A welding robot stands on two parallel square tubes, 100 x 100 mm, with their centre lines 340 mm apart. This piece ties the tubes together from below and carries a levelling foot at each end.

- The undersides of both tubes are 75 mm above the floor.
- Feet: M16 threaded stems with a locknut on top, 24 mm across flats. The two feet stand at least 500 mm apart, and a spanner must reach each nut beside the tube.
- A 10 mm web plate is welded onto each overhang. It runs 88 mm out from the tube's outer face, centred 38 mm to one side of the foot.
- Worst load: 3 kN up at one foot.
- Fork tips pass below, so keep at least 55 mm free above the floor.
- The frame is painted and stands on a workshop floor; 1,000 a year.

This is a flat bar with two threads, so I cut it from 12 mm S235 plate by laser and weld it under the tubes. The edges are chamfered 0.3 mm, because hands and paint meet them; the program draws them square.

The feet go 540 mm apart, which puts each one 50 mm outside the tube's face. The nut's corners reach 14 mm from its centre, so 36 mm is left for the spanner toward the tube. The web plate is nearer: its face stands 33 mm from the nut's centre and leaves 19 mm, less its weld. The head of a 24 mm open spanner is about 52 mm wide and so reaches 26 mm, which still passes. At the tube's face the strap bends under 3,000 N x 50 mm = 150,000 N mm. A section of 100 x 12 mm has 2,400 mm³, so the stress is 63 MPa even without the web plate.

The M16 thread is cut straight into the plate and gets six turns in 12 mm; the locknut secures it. The length is 630 mm, so each end stands 95 mm out from the tube and leaves 7 mm past the web plate for its weld. The underside is 63 mm above the floor.

CAD program (FreeCAD, mm):

```python
"""Short strap. The origin is midway between the tubes, on the strap's underside, 63 mm above the floor; x runs along the strap and z up."""

import FreeCAD as App
import Part
from FreeCAD import Vector


TUBE = 100
STRAP_T = 12
STOOL_GAUGE = 340
STRAP_OVER, FOOT_OUT = 145, 100


def box(u0, u1, v0, v1, t, r):
    solid = Part.makeBox(u1 - u0, v1 - v0, t, Vector(u0, v0, 0))
    upright = [e for e in solid.Edges if e.BoundBox.ZLength > t / 2]
    return solid.makeFillet(r, upright)


def plate(blank, t, holes, d):
    return blank.cut([Part.makeCylinder(d / 2, t, Vector(x, y, 0)) for x, y in holes])


def foot_holes(gauge):
    return [(s * (gauge / 2 + FOOT_OUT), 0) for s in (-1, 1)]


gauge = STOOL_GAUGE

half = gauge / 2 + STRAP_OVER

result = plate(box(-half, half, -TUBE / 2, TUBE / 2, STRAP_T, 6), STRAP_T, foot_holes(gauge), 16)
Part.show(result)
```
